- 300 a year are needed of a part that passes a gearmotor's torque to a worm shaft in line with it.
- Torque: 2.4 N m, both ways, at up to 40 rpm.
- Datum: the rear face of the worm shaft's bearing, distances toward the motor.
- Worm shaft: 8 mm, ends at 14 mm. Key 2 x 2 x 10, centred at 8 mm, standing 0.8 mm proud.
- Motor shaft: 8 mm, starts at 15.5 mm. Same key, centred at 22.5 mm, in line with the first.
- The motor's pilot face lies at 29.5 mm. All this happens inside a bore of 22 mm.
- The two axes agree within about 0.1 mm.
- The part is fitted to the motor on the bench and then slid blind onto the worm shaft. It must not wander along the shafts.
- Closed, dry housing.

At 40 rpm I accept a rigid sleeve, but not with 0.1 mm of offset bolted in: even as a cantilever 30 mm long, an 8 mm shaft pushes back with 3 x 210,000 x 201 x 0.1 / 30³ = 470 N. Half of that offset is the play of the motor's pilot in its bore, 0.05 mm each way. The motor's bolts therefore stay loose until the sleeve is on both shafts; the motor then settles into line, and the sleeve loads the bearings only slightly. It is turned from free-cutting steel, reamed to 8 mm, broached and blackened.

The sleeve is 27 mm long and runs from 2 to 29 mm. That keeps it 2 mm off the bearing and 0.5 mm off the motor's pilot, and it covers 12 mm of one shaft and 13.5 mm of the other. One 2 mm keyway through the whole length serves both keys, and lets the sleeve slide on blind. Each key carries 2,400 / 4 = 600 N on about 0.8 x 8 mm, or 94 MPa.

The outside is 18 mm, which leaves 4 mm of wall over the keyway and 2 mm of air in the bore. One M4 set screw, opposite the keyway and 20.5 mm from the worm end, grips the motor shaft. It is tightened on the bench, so the worm side needs no screw.

CAD program (build123d, mm):

```python
"""Coupling.

z = 0 is the sleeve's worm end, 2 mm from the bearing's rear face, and z runs toward the motor.
COUPLING_X and COUPLING_SCREW are counted from the worm's middle, which lies 33.5 mm before that face.
"""

import math
from build123d import *

WORM_TAIL = 8
WORM_KEY = (2, 10, 1.2)
COUPLING_D, COUPLING_X, COUPLING_L, COUPLING_SCREW = 18, 35.5, 27, 56
UP = (Align.CENTER, Align.CENTER, Align.MIN)
X = Vector(1, 0, 0)


def bend(before, corner, after, radius):
    """Where an arc of that radius starts, is half done and ends in a corner."""
    back, on_ = (before - corner).normalized(), (after - corner).normalized()
    half = math.radians(back.get_angle(on_)) / 2
    middle = corner + (back + on_).normalized() * radius * (1 / math.sin(half) - 1)
    return corner + back * radius / math.tan(half), middle, corner + on_ * radius / math.tan(half)


def outline(plane, corners):
    """A closed sketch through corners (x, y) or (x, y, radius)."""
    points = [Vector(c[0], c[1]) for c in corners]
    turns = [bend(points[k - 1], p, points[(k + 1) % len(points)], c[2]) if len(c) > 2 and c[2] else (p, None, p)
             for k, (p, c) in enumerate(zip(points, corners))]
    with BuildSketch(plane) as sketch:
        with BuildLine():
            for (start, middle, end), following in zip(turns, turns[1:] + turns[:1]):
                if middle is not None:
                    ThreePointArc(start, middle, end)
                if (following[0] - end).length > 1e-6:
                    Line(end, following[0])
        make_face()
    return sketch.sketch


def on(place, way):
    return Plane(origin=place, z_dir=way).location


def block(x, y, z, mode=Mode.ADD):
    with Locations((sum(x) / 2, sum(y) / 2, sum(z) / 2)):
        Box(abs(x[1] - x[0]), abs(y[1] - y[0]), abs(z[1] - z[0]), mode=mode)


def pins(places, way, d, length, end_d=None, mode=Mode.ADD):
    with Locations(*[on(p, way) for p in places]):
        if end_d is None:
            Cylinder(d / 2, length, align=UP, mode=mode)
        else:
            Cone(d / 2, end_d / 2, length, align=UP, mode=mode)


def holes(places, way, d, depth, lead_in=0.0):
    pins(places, way, d, depth, mode=Mode.SUBTRACT)
    if lead_in:
        pins(places, way, d + 2 * lead_in, lead_in + 0.2, d - 0.4, mode=Mode.SUBTRACT)


def turned(profile):
    """Revolves (radius, z) corners about z."""
    revolve(outline(Plane.XZ, profile), Axis.Z)


def sleeve(bore, d, length, edge=0.0):
    """The (radius, z) corners of a ring with chamfered edges."""
    r, R = bore / 2, d / 2
    if not edge:
        return [(r, 0), (R, 0), (R, length), (r, length)]
    return [(r + edge, 0), (R - edge, 0), (R, edge), (R, length - edge), (R - edge, length), (r + edge, length), (r, length - edge), (r, edge)]


def keyway(bore, key, z):
    """DIN 6885 keyway in a hub, toward +x."""
    block((0, keyway_top(bore, key)), (-key[0] / 2, key[0] / 2), z, Mode.SUBTRACT)


def keyway_top(bore, key):
    return bore / 2 + key[0] - key[2] + 0.2


with BuildPart() as coupling:
    turned(sleeve(WORM_TAIL, COUPLING_D, COUPLING_L, 0.5))
    keyway(WORM_TAIL, WORM_KEY, (0, COUPLING_L))
    holes([(-COUPLING_D / 2, 0, COUPLING_SCREW - COUPLING_X)], X, 4, COUPLING_D / 2 - 2)

result = coupling.part
```
